On top of a welding robot's connector box this hatch closes an opening of 38 × 150 mm and carries the small battery case that keeps the encoders alive. From the opening's centre, M4 threads lie at x = ±25 with y = ±29 and ±86 mm, in a machined pad 70 × 194 mm; a foam gasket lies between, stopped at 2 mm by a steel ring at each screw. The battery case, 34 × 80 mm and 62 g, is held from below by M3 screws at (0, ±34), and its 12 mm neck passes down at (0, 16); fume and grinding dust must stay out, and 150 are needed a year.

The load is only the gasket's push, so the lid must stay flat between screws. A 2 mm DC01 plate does that with eight screws, since along the long sides they stand no more than 58 mm apart.

The outline is 66 × 190 mm with 8 mm corners. It overlaps the opening by 14 mm at each side and 20 mm at each end, which gives the foam a broad seat, and it stays inside the machined pad.

Holes are 4.5 mm for the M4 screws, 3.4 mm for the case's M3 and 12.5 mm for its neck. The M4 heads clear the battery case by 4.5 mm, so the case can stay on when the hatch is lifted. Everything is cut by laser in one pass, without bends or threads, then deburred and painted against rust.

The model, in build123d:

```python
"""Battery hatch."""

import math
from collections import namedtuple
from build123d import *

STOCK = 3
LEAD = 0.5
PITCH = {3: 0.5, 4: 0.7, 5: 0.8, 6: 1, 8: 1.25, 10: 1.5, 12: 1.75, 16: 2, 32: 1.5}  # M32 x 1.5 is the gland thread of EN 60423
CLEAR = {3: 3.4, 4: 4.5, 5: 5.5, 6: 6.6, 8: 9, 10: 11, 12: 13.5, 16: 18}
SHEET = 2


def top(z, x=0, y=0):
    return Plane((x, y, z), (1, 0, 0), (0, 0, 1))


def corners(w, h, x=0, y=0):
    return [(x + i * w / 2, y + j * h / 2) for i in (-1, 1) for j in (-1, 1)]


def outline(*points):
    """A face through corners (x, y) or (x, y, radius), counter-clockwise."""
    spots, runs = [Vector(p[0], p[1]) for p in points], []
    for k, spot in enumerate(spots):
        a, b = (spots[k - 1] - spot).normalized(), (spots[(k + 1) % len(spots)] - spot).normalized()
        if len(points[k]) > 2 and points[k][2]:
            r, half = points[k][2], math.acos(a.dot(b)) / 2
            runs.append([spot + a * (r / math.tan(half)), spot + (a + b).normalized() * (r / math.sin(half) - r), spot + b * (r / math.tan(half))])
        else:
            runs.append([spot])
    return closed(runs)


def closed(runs):
    """Corners and three-point arcs, joined by straight lines."""
    edges = []
    for run, following in zip(runs, runs[1:] + runs[:1]):
        if len(run) == 3:
            edges.append(Edge.make_three_point_arc(*run))
        if (following[0] - run[-1]).length > 1e-6:
            edges.append(Edge.make_line(run[-1], following[0]))
    return Face(Wire(edges))


def rect(x0, x1, y0, y1, r=0):
    return outline((x0, y0, r), (x1, y0, r), (x1, y1, r), (x0, y1, r))


def centred(w, h, r=0, x=0, y=0):
    return rect(x - w / 2, x + w / 2, y - h / 2, y + h / 2, r)


def disc(d, x=0, y=0):
    return Face(Wire.make_circle(d / 2, top(0, x, y)))


def pad(plane, shape, height, taper=0, mode=Mode.ADD):
    extrude(plane * shape, height, dir=plane.z_dir, taper=taper, mode=mode)


def cut(plane, shape, height):
    pad(plane, shape, height, mode=Mode.SUBTRACT)


def turned(profile, plane=Plane.XY, mode=Mode.ADD):
    """Revolves corners (radius, height) about the plane's normal."""
    revolve(plane.location * (Plane.XZ * outline(*profile)), Axis(plane.origin, plane.z_dir), mode=mode)


def pierce(plane, points, d, depth):
    """Round holes from the plane down into the piece."""
    extrude([plane * disc(d, *p) for p in points], depth, dir=-plane.z_dir, mode=Mode.SUBTRACT)


Facing = namedtuple("Facing", "plane shape stock", defaults=(STOCK,))
Pocket = namedtuple("Pocket", "plane shape depth")
Bore = namedtuple("Bore", "plane d depth lead", defaults=(LEAD,))
Spigot = namedtuple("Spigot", "plane d depth stock")  # milled round the outside
BackFacing = namedtuple("BackFacing", "plane d depth")  # cut through a bore, on the far side of a wall; its normal points the way that the cutter leaves
Tapped = namedtuple("Tapped", "plane points d depth through spare", defaults=(False, 2))  # spare: pitches drilled past the tap in a blind hole


def tap_drill(thread):
    """Diameter and depth of the hole that a thread is tapped in."""
    return thread.d - PITCH[thread.d], thread.depth + (0 if thread.through else thread.spare * PITCH[thread.d])


def machine(features):
    for f in features.values():
        if isinstance(f, Facing):
            cut(f.plane, f.shape, f.stock + 1)
        elif isinstance(f, Pocket):
            cut(f.plane, f.shape, -f.depth)
        elif isinstance(f, Spigot):
            turned([(f.d / 2, -f.depth), (f.d / 2 + f.stock, -f.depth), (f.d / 2 + f.stock, 0), (f.d / 2, 0)], f.plane, Mode.SUBTRACT)
        elif isinstance(f, BackFacing):
            cut(f.plane, disc(f.d), -f.depth)
        elif isinstance(f, Bore):
            mouth = [(f.d / 2, -f.lead), (f.d / 2 + f.lead, 0)] if f.lead else [(f.d / 2, 0)]
            turned([(0, -f.depth), (f.d / 2, -f.depth), *mouth, (0, 0)], f.plane, Mode.SUBTRACT)
        else:
            pierce(f.plane, f.points, f.d, f.depth)
            if isinstance(f, Tapped) and not f.through:
                pierce(f.plane, f.points, *tap_drill(f))


HATCH = (66, 190, 8)
HATCH_SCREWS = corners(50, 172) + corners(50, 58)
BATTERY_BOX_SCREWS, BATTERY_NECK = [(0, -34), (0, 34)], (12, 0, 16)
shape = centred(*HATCH)
thickness = SHEET
holes = [(HATCH_SCREWS, CLEAR[4]), (BATTERY_BOX_SCREWS, CLEAR[3]), ([BATTERY_NECK[1:]], BATTERY_NECK[0] + 0.5)]
windows = ()
features = None

with BuildPart() as piece:
    pad(Plane.XY, shape, thickness)
    for points, d in holes:
        pierce(top(thickness), points, d, thickness)
    for window in windows:
        cut(Plane.XY, window, thickness)
    machine(features or {})

result = piece.part
```
